If the steering control of a small field vehicle fails, something solid must catch the wheel before the tyre hits the chassis. Each front wheel needs one such stop on the axle beam.

- Datum: the kingpin's upright axis, and the beam's underside.
- The beam is a steel box tube, 40 wide, 70 high, 4 mm wall. The stop's upright axis is on its centreline, 68 mm inward of the kingpin.
- The steering arm swings 14.5 to 34.5 mm below the beam. Its straight inner edge passes 35 mm from the kingpin's axis. Straight ahead, that edge's normal points 5.5° forward of inward; its rear part swings toward the stop.
- Normal lock is 40°. Contact must come between 40.5° and 45°.
- Load: 8 kN, level, at the arm's mid-height.
- Ten a year.

A plain round bar works here, because the arm's edge then meets it in the same way at any angle. Contact between 40.5° and 45° allows diameters from about 16.5 to 24.5 mm. At 22 mm the arm touches at 42°.

Strength settles the rest. The force acts 24.5 mm below the beam, so the moment is 8,000 × 24.5 = 196 N m. On 22 mm bar that is 188 MPa, about half the yield of S355. An 18 mm bar would reach 342 MPa and leave no margin.

The bar is 108.5 mm long: 34.5 below the beam to cover the arm's full thickness, 70 through it, and 4 above for a weld. Welded to both flanges, it passes the moment on as a couple over the beam's height. It is only sawn to length.

The model, in CadQuery:

```python
"""Steering stop. Goes through the beam, and is welded to both its flanges.

z points up; the origin is the middle of the bar's lower end, 34.5 below the beam's underside and 68 inward of the kingpin's axis.
"""

import cadquery as cq

BEAM_Z = 428
BEAM_H = 70
BOSS_L = 75
BUSH_FLANGE = 2
ARM_T, COLLAR_T = 20, 10
ARM_TOP = BEAM_Z - BOSS_L / 2 - BUSH_FLANGE - COLLAR_T
STOP_D = 22

result = cq.Workplane("XY").circle(STOP_D / 2).extrude(BEAM_Z + BEAM_H / 2 + 4 - ARM_TOP + ARM_T)
```
